A permanent-magnet rotor needs a plate at each end that closes the magnet rings, anchors their wrapping and allows balancing. Two per motor, 10,000 a year.

Datum: the core's end face.
- Steel shaft seat 26.00 mm. The plate must grip it by itself, up to 60 K above room temperature.
- Magnets lie between diameters 42.4 and 48.4 and end at the datum. Their field must not be bridged.
- A glass band 0.3 mm thick is wound over the magnets and 3 mm onto the plate.
- At the front, a 30 mm shaft collar faces the core at 5 mm; the plate sits between them.
- The finished rotor must pass a 50 mm stator bore.
- 3000 rpm. Balance is corrected by adding putty.

A steel plate touching the magnet ends would short-circuit part of their field, so the plate is aluminium, 6061-T6. It is a plain ring, turned and parted from bar, then drilled.

The rim is 48.4 mm, flush with the magnets, so the band runs on without a step. Its 5 mm thickness fills the space to the collar and gives the band its 3 mm of landing.

The bore is 25.94 mm, a grip of 0.06 mm. At 60 K the aluminium opens by 26 × 11×10⁻⁶ × 60 = 0.017 mm more than the steel, so most of the grip stays. The hoop stress is at most 70,000 × 0.06/26 = 160 MPa, below the alloy's yield of about 275 MPa.

Chamfers at both ends of the bore ease pressing from either side. Six 3 mm holes at radius 19 hold the balancing putty.

The model, in CadQuery:

```python
"""Rotor end plate."""

import cadquery as cq

LEAD_IN = 0.5
MAGNET_D = 48.4
CORE_SEAT_D = 26
END_PLATE_T = 5
PLATE_GRIP = 0.06
BALANCE_HOLES, BALANCE_HOLE_D, BALANCE_CIRCLE_R = 6, 3, 19

bore, rim, c = (CORE_SEAT_D - PLATE_GRIP) / 2, MAGNET_D / 2, LEAD_IN
plate = (
    cq.Workplane("XZ")
    .polyline([
        (bore, c),
        (bore + c, 0),
        (rim, 0),
        (rim, END_PLATE_T - c),
        (rim - c, END_PLATE_T),
        (bore + c, END_PLATE_T),
        (bore, END_PLATE_T - c),
    ])
    .close()
    .revolve(360, (0, 0, 0), (0, 1, 0))
    .faces(">Z")
    .workplane(origin=(0, 0, 0))
    .polarArray(BALANCE_CIRCLE_R, 0, 360, BALANCE_HOLES)
    .hole(BALANCE_HOLE_D)  # take balancing putty
)

result = plate
```
